A hand-charged spring mechanism needs the pin on which one end of its spring swings. The pin is fixed for good in a 16 mm hole through a crank 9.8 mm thick. Measured from the crank's face, the spring's hardened eye, 16 mm wide with a 16 mm bore, lies between 15.5 and 31.5 mm; it must turn freely, keep its distance and be removable. The spring pushes square to the pin with up to 1,400 N. The crank's far face is ground and must stay clear. The crank is case-hardened once the pin is in it. Both run in grease inside sealed gas and see 1,000 cycles. One per mechanism, 800 a year.

The eye sits well out from the crank, so the pin is a short cantilever. The load's centre is 23.5 mm from the face, and 1,400 x 23.5 makes 33 N m there.

A collar 22 mm in diameter and 15 mm long sets the eye's distance and rests broadly on the crank. Below it a 15.9 mm spigot enters the hole. A small undercut lets the collar sit flat and leaves 14.9 mm of diameter, where bending is about 101 MPa. The spigot stops 1 mm short of the far face, so the weld lies in a recess and the face can still be ground.

The journal is 15.94 mm and runs in the eye's 16 mm bore. A groove for a 12 mm retaining clip follows 0.2 mm beyond the eye.

The pin is turned from 16MnCr5, which can be welded soft and then case-hardened with the crank. Last, the journal is ground.

The model, in FreeCAD:

```python
"""Input pin."""

import math

import FreeCAD as App
import Part
from FreeCAD import Vector

PLAY = 0.2
RUN = 0.06
ROOT_R = 0.5  # in the inside corners of hardened pieces
FRONT_SIDE_Y = 51
BUSH_FLANGE = 3
CRANK_T = 9.8
CRANK_PIN_D = 16
INPUT_HOLE_D = 16
CRANK_COLLAR_D = 22
WELD_PLAY = 0.1
INPUT_Y = FRONT_SIDE_Y + BUSH_FLANGE + PLAY + CRANK_T
SPRING_Y = 87.5
EYE_W = 16


def profile(corners):
    """The edges through corners (radius, z) of the half section of a round piece."""
    return Part.makePolygon([Vector(radius, 0, z) for radius, z in corners]).Edges


def arc(start, middle, end):
    """An arc through three points (radius, z) of the half section."""
    return Part.Arc(*[Vector(radius, 0, z) for radius, z in (start, middle, end)]).toShape()


def crank_pin(hole, collar, length):
    """A spigot for the crank's hole, a collar up to the spring's eye, and the journal with its clip groove."""
    r, spigot = (CRANK_PIN_D - RUN) / 2, (hole - WELD_PLAY) / 2
    root = ROOT_R * (1 - math.sqrt(0.5))
    groove_r, groove_z, groove_w = 12 / 2, collar + ROOT_R + EYE_W + PLAY, 1.35  # DIN 6799 12

    edges = profile([(0, length), (0, 1 - CRANK_T), (spigot, 1 - CRANK_T), (spigot, -2 * ROOT_R)])
    edges.append(arc((spigot, -2 * ROOT_R), (spigot - ROOT_R, -ROOT_R), (spigot, 0)))  # undercut
    edges += profile([(spigot, 0), (CRANK_COLLAR_D / 2, 0), (CRANK_COLLAR_D / 2, collar), (r + ROOT_R, collar)])
    edges.append(arc((r + ROOT_R, collar), (r + root, collar + root), (r, collar + ROOT_R)))
    edges += profile([
        (r, collar + ROOT_R),
        (r, groove_z),
        (groove_r, groove_z),
        (groove_r, groove_z + groove_w),
        (r, groove_z + groove_w),
        (r, length - 1),
        (r - 1, length),
        (0, length),
    ])
    return Part.Face(Part.Wire(edges)).revolve(Vector(0, 0, 0), Vector(0, 0, 1), 360)


collar = SPRING_Y - EYE_W / 2 - ROOT_R - INPUT_Y

result = crank_pin(INPUT_HOLE_D, collar, collar + EYE_W + 5.5)
Part.show(result)
```
